Main frame of an 87 kg helicopter drone, tying gearbox, engine bulkheads, tank and landing gear together. Datum: midway between the masts, on the ground under the skids; x port, y aft, z up, mm.
- Gearbox feet at z 452: M6 at x ±143, y −58 and 42; 4 mm dowels at y −74; 1.1 kN upward, which 8 mm aluminium bars under the tub's flanges, x ±126 to ±154, y −68 to 52, bring from the bolts to the bend.
- Bulkheads 240 wide, 8 thick, at y −440, −250, 260: M4 at z 352, 392, 432. The first two also have 4 mm dowels at z 372, 412.
- Fuel tank 224 wide, y −244 to 232, foot at z 314 on 8 mm pads.
- Landing gear below z 304: M5 at x ±75, y −134, −96, 181, 219; load plates' M4 at x ±107.
- On top, M4: boom saddle x ±141, y 100; deck x ±141, y 118 and 242; cable guides x ±132 and ±147, y −131.
- Shell posts on the sides, M4: y/z −282/424, −40/383, 118/404.
- Salt air. 25 a year.

The neighbours line up as a floor, two walls and a ledge on each side, which is a folded channel. I cut it by laser from 2 mm 5052-H32 and bend it four times. This alloy stands salt well and folds to a 3 mm inside radius, where 6061-T6 would be likely to crack.

The walls stand 240 mm apart inside, so the bulkheads fit between them and stiffen the channel. The flanges turn outward to x = 154 and pass under the gearbox feet. Walls run from y −454 to 274, while the floor stops at the tank's ends. Five windows in each wall and two in the floor take out weight, with solid metal left at every bulkhead, post and landing-gear bolt. Holes for clinch nuts are cut with the outline. The 4 mm dowel holes are reamed later, through tub and mate together, because bends aren't accurate enough to line up a shaft.

The part in CadQuery (millimetres):

```python
"""Tub."""

import cadquery as cq

SIDES = (1, -1)  # port, starboard
CLEAR = {3: 3.4, 4: 4.5, 5: 5.5, 6: 6.6, 8: 9}  # ISO 273 clearance holes


def both(points):
    """Each point and its mirror image across x = 0."""
    return [(s * p[0], *p[1:]) for p in points for s in (SIDES if p[0] else (1,))]


def symmetric(half):
    """A whole outline from its right half, which runs from the bottom to the top."""
    return [*half, *[(-x, y) for x, y in reversed(half) if x]]


def drills(plane, holes, length):
    tools = plane
    for x, y, d in holes:
        tools = tools.moveTo(x, y).circle(d / 2)
    return tools.extrude(length)


SHAFT_Z = 520
CASE_FOOT = -68
FOOT_X, FOOT_YS = 143, (-58, 42)
FEET = both([(FOOT_X, y) for y in FOOT_YS])
CASE_DOWEL_HOLES = both([(FOOT_X, -74, 4)])
BULKHEAD_T = 8
ENGINE_PLATE_Y, CRADLE_Y, SADDLE_Y, REAR_FRAME_Y = -440, -250, 100, 260  # the bulkheads' middles
CRADLE_FACE = CRADLE_Y + BULKHEAD_T / 2
SHEET, BEND = 2, 3  # thickness and inside radius
TUB_IN, TUB_FLOOR, TUB_TOP, TUB_FLANGE = 120, 304, SHAFT_Z + CASE_FOOT, 154
TUB_OUT = TUB_IN + SHEET
TUB_ENDS, FLOOR_ENDS = (ENGINE_PLATE_Y - 14, REAR_FRAME_Y + 14), (CRADLE_FACE + 2, 232)
FRAME_FOOT = 336
FRAME_SCREW_Z, FRAME_DOWEL_Z = (352, 392, 432), (372, 412)
SIDE_BULKHEADS = (ENGINE_PLATE_Y, CRADLE_Y, REAR_FRAME_Y)
TUB_WINDOWS = [(-422, -300, 358, 426), (-228, -140, 334, 426), (-122, -60, 334, 426), (-20, 96, 334, 426), (140, 240, 344, 426)]  # from, to, bottom, top
SHELL_POSTS = [(-282, 424), (-40, 383), (118, 404)]
BOW_Y = (-115, 200)
CLAMP_X = 75
CLAMP_BOLT = 19
GEAR_BOLTS = [(x, y + s * CLAMP_BOLT) for y in BOW_Y for x in (CLAMP_X, -CLAMP_X) for s in SIDES]
DOUBLER_SCREW_X = 107
DOUBLER_SCREWS = both([(DOUBLER_SCREW_X, y + s * CLAMP_BOLT) for y in BOW_Y for s in SIDES])
FLOOR_WINDOWS = [(-36, 36, -220, -20), (-36, 36, 0, 208)]
FLANGE_X = 141
COMB_Y, COMB_SCREWS = -131, (132, 147)
DECK_SCREWS = both([(FLANGE_X, 118), (FLANGE_X, 242)])
TUB_FLANGE_HOLES = [*[(x, y, CLEAR[6]) for x, y in FEET], *[(s * FLANGE_X, SADDLE_Y, CLEAR[4]) for s in SIDES], *[(x, y, CLEAR[4]) for x, y in DECK_SCREWS + both([(x, COMB_Y) for x in COMB_SCREWS])]]
TUB_SIDE_HOLES = [*[(y, z, CLEAR[4]) for y in SIDE_BULKHEADS for z in FRAME_SCREW_Z], *[(y, z, 5.4) for y, z in SHELL_POSTS]]
TUB_FLOOR_HOLES = [*[(x, y, 6.4) for x, y in GEAR_BOLTS], *[(x, y, 5.4) for x, y in DOUBLER_SCREWS]]
TUB_DOWEL_HOLES = [(y, z, 4) for y in (ENGINE_PLATE_Y, CRADLE_Y) for z in FRAME_DOWEL_Z]
TUB_SIDE = [(FLOOR_ENDS[0], TUB_FLOOR - 1), (FLOOR_ENDS[1], TUB_FLOOR - 1), (FLOOR_ENDS[1], TUB_FLOOR + 14), (TUB_ENDS[1], FRAME_FOOT), (TUB_ENDS[1], TUB_TOP + 1),
            (TUB_ENDS[0], TUB_TOP + 1), (TUB_ENDS[0], FRAME_FOOT + 2), (FLOOR_ENDS[0], TUB_FLOOR + 14)]


def window(x0, x1, y0, y1, radius=10):
    return cq.Sketch().push([((x0 + x1) / 2, (y0 + y1) / 2)]).rect(x1 - x0, y1 - y0).reset().vertices().fillet(radius)


# the bent channel
low, high = TUB_FLOOR + SHEET, TUB_TOP - SHEET
channel = symmetric([(TUB_OUT, TUB_FLOOR), (TUB_OUT, high), (TUB_FLANGE, high), (TUB_FLANGE, TUB_TOP), (TUB_IN, TUB_TOP), (TUB_IN, low)])
tub = cq.Workplane("XZ", origin=(0, 500, 0)).polyline(channel).close().extrude(1000)
for radius, corners in ((BEND, {(TUB_IN, low), (TUB_OUT, high)}), (BEND + SHEET, {(TUB_OUT, TUB_FLOOR), (TUB_IN, TUB_TOP)})):
    tub = tub.edges("|Y").filter(lambda e: (round(abs(e.Center().x)), round(e.Center().z)) in corners).fillet(radius)

# its outline from the side, and the windows
across = 4 * TUB_FLANGE
tub = tub.intersect(cq.Workplane("YZ").workplane(offset=-across / 2).polyline(TUB_SIDE).close().extrude(across))
for w in TUB_WINDOWS:
    tub = tub.cut(cq.Workplane("YZ").workplane(offset=-across / 2).placeSketch(window(*w)).extrude(across))
for w in FLOOR_WINDOWS:
    tub = tub.cut(cq.Workplane("XY").placeSketch(window(*w)).extrude(TUB_FLOOR + 10))

# holes through the flanges and the floor, then through both sides
tub = tub.cut(drills(cq.Workplane("XY"), TUB_FLANGE_HOLES + TUB_FLOOR_HOLES + CASE_DOWEL_HOLES, TUB_TOP + 10))
tub = tub.cut(drills(cq.Workplane("YZ").workplane(offset=-across / 2), TUB_SIDE_HOLES + TUB_DOWEL_HOLES, across))

result = tub
```
